- Closes the end of a hand-cranked vacuum gate valve and carries its crank drive.
- Datum: the middle of the sealing face; y runs lengthwise, z across.
- Valve: a frame of 220 × 68 mm, with M6 threads at y = −101, −44, 13, 101 and z = ±26. Its O-ring, of 2.5 mm cord, follows an oblong of 196 × 36 mm.
- Stem: passes at y = 56, in a bush of Ø19.04 mm outside.
- Outside, round the stem: a stainless bellows of Ø30 mm, joined vacuum-tight, and the crank housing's foot, Ø66 × 6 mm, with four M4 screws on Ø58 at 45°.
- Inside: two steel arms, 16 × 2 mm in section, at y = 76 and z = −11.6 and −5.4.
- Loads: the housing pulls outward with up to 2,000 N while the arms pull inward with 1,600 N.
- High vacuum inside, bake at 120 °C.
- 20 a year.

Bellows and arms are welded on, and the bellows' joint must be vacuum-tight, so the bonnet is 304L, milled from plate. The sealing side is milled last.

- **Thickness 8 mm.** Taken alone, the housing's 2,000 N bends the plate lengthwise between the screws at y = 13 and 101, 88 mm apart. Across the plate's width, less the stem's hole, that is 6 × (2,000 × 88 / 4) / (49 × 8²) = 84 MPa, about half of the 170 MPa at which 304L yields.
- **Blind M4 holes.** The housing's screws lie over the O-ring's track. Their holes are 6.5 mm deep and leave 1.5 mm of metal, so the sealing face stays whole and no leak path opens.
- **Eight clear holes of 6.6 mm.** They follow the frame's uneven spacing, whose screws pass the housing's foot on both sides.
- **Stem hole Ø19 mm.** The bush is pressed in with 0.04 mm of interference.

The outline is that of the frame, 220 × 68 mm. The groove lies in the frame, so the bonnet's own face stays plain.

The part in CadQuery (millimetres):

```python
"""Lock bonnet."""

import cadquery as cq

CLEAR = {2: 2.4, 3: 3.4, 4: 4.5, 5: 5.5, 6: 6.6, 8: 9, 10: 11}
BONNET = (220, 68)
BONNET_T = 8
STEM_BUSH_D = 19
STEM_OFFSET = 56

reach = BONNET[0] / 2 - 9
bonnet_screws = [(y, z) for y in (-reach, -44, 13, reach) for z in (-26, 26)]

result = (
    cq.Workplane("YZ")
    .rect(*BONNET)
    .extrude(BONNET_T)
    .edges("|X")
    .fillet(3)
    .faces(">X")
    .workplane(origin=(0, 0, 0))
    .pushPoints(bonnet_screws)
    .hole(CLEAR[6])
    .faces(">X")
    .workplane(origin=(0, STEM_OFFSET, 0))
    .hole(STEM_BUSH_D)
    .faces(">X")
    .workplane(origin=(0, STEM_OFFSET, 0))
    .polarArray(58 / 2, 45, 360, 4)
    .hole(4, BONNET_T - 1.5)
)
```
